Two treads carry each magnetic wheel of a hull crawler, one on either side of steel pole rings of 127.6 mm diameter, and this part is one tread, on an aluminium rim 125 mm in diameter and 32 mm wide. Under load on flat plate a new tread must hold the poles 1.0 mm off the steel, as a larger gap costs pull and a smaller one lets them scrape after wear. The pair is pressed down with up to 1.2 kN, must grip wet paint with a friction of at least 0.5, and is scrubbed sideways in every turn, in sea water with traces of oil; 80 treads are needed a year.

The gap rules everything here. A thick, soft tread grips well but sinks by an amount that changes with load, and the poles would have to lie deeper to stay clear. So I go thin and hard: 2.5 mm of nitrile at 80 Shore A, which I expect to flatten by 0.2 mm. That puts the outside at 127.6 + 2 x (1.0 + 0.2) = 130 mm.

Nitrile stands oil and sea water. The tread covers the rim's full 32 mm, to spread load and scrub, and is bonded on, since so thin a band would creep if merely stretched over the rim. Its outer edges are rounded by 1 mm so that they do not tear when the wheel skids sideways.

For 80 a year a simple two-part press mould is enough. It splits at the middle of the tread, and the plain section leaves it easily. Grip is to be tested.

CAD program (OpenSCAD, mm):

```openscad
// Tyre. Thin and hard (80 Shore A): the magnet's pull flattens it by 0.2, which leaves the poles 1.0 off flat steel and 0.6 off the tightest round pile that the crawler climbs, of 1.5 m radius. It is renewed at 0.5 of wear.

$fn = 192;

WHEEL_D = 130;
TYRE_W = 32;
TYRE_T = 2.5;
RIM_D = WHEEL_D - 2 * TYRE_T;
EDGE_R = 1;

// Half section, with its two outer corners rounded.
module section() {
    hull() {
        translate([RIM_D / 2, 0])
            square([TYRE_T - EDGE_R, TYRE_W]);
        for (z = [EDGE_R, TYRE_W - EDGE_R])
            translate([WHEEL_D / 2 - EDGE_R, z])
                circle(EDGE_R, $fn = 48);
    }
}

rotate_extrude()
    section();
```
